In a servo motor's front flange, the bearing's outer ring must be held so that it neither shifts nor turns when the aluminium seat grows with heat. Design what clamps it. Distances run rearward from the bearing's rear face.

- Bearing: 32 mm outside, inner ring 18.4 mm outside, sealed. Only the outer ring may be touched.
- Flange hub: 50 mm across, its face at -0.2, with three M3 threads on a 39 mm circle, one at the top.
- A shaft collar of 17 mm turns in the middle.
- The winding's insulation begins at 4.0 and mustn't be touched.
- Load on the bearing: 459 N radial, and 20 to 160 N forward.
- Frame temperature up to 110 °C.
- 2,000 a year.

This is a flat ring, so it is laser-cut from S235 sheet, with no stamping die to pay for. Zinc plating keeps rust out of the motor.

The outside matches the hub at 50 mm. The hole is 27.5 mm, which lays 2.25 mm of plate on the bearing's outer ring and stays well clear of the inner one. Since the ring stands 0.2 mm proud of the hub, the tightened screws press the plate on the bearing and not on the hub. Tighten them to 0.6 N m, with thread lock. Each then pulls with about 1,000 N, and at a friction of 0.15 on both faces of the ring the three hold 900 N. At 110 °C the hub outgrows the ring by 0.01 mm, which eases the sprung plate by about a third and leaves 600 N against the radial load of 459 N. The 1.2 N m that is usual for M3 would bend the plate for good.

The winding limits the height. The plate is 2.5 mm thick and its M3 screws are countersunk flush, so 1.5 mm stays free. Raised heads of 3 mm would reach the insulation. The countersinks are about 1.7 mm deep and leave 0.8 mm of straight hole below.

CAD program (build123d, mm):

```python
"""Bearing plate."""

import math
from build123d import *

CLEARANCE = {2.5: 2.9, 3: 3.4, 4: 4.5}
SUNK_HEAD_D = 6.72
BEARING_RELIEF_D = 27.5
PLATE_D = 50
PLATE_T = 2.5
PLATE_PCD = 39


def polar(radius, angle):
    return radius * math.cos(math.radians(angle)), radius * math.sin(math.radians(angle))


def circle_of(diameter, count, first):
    return [polar(diameter / 2, first + 360 * i / count) for i in range(count)]


PLATE_SCREWS = circle_of(PLATE_PCD, 3, 90)

with BuildPart() as plate:
    with BuildSketch():
        Circle(PLATE_D / 2)
        Circle(BEARING_RELIEF_D / 2, mode=Mode.SUBTRACT)
    extrude(amount=PLATE_T)
    with Locations(*[(x, y, PLATE_T) for x, y in PLATE_SCREWS]):
        CounterSinkHole(CLEARANCE[3] / 2, SUNK_HEAD_D / 2, PLATE_T, 90)

result = plate.part
```
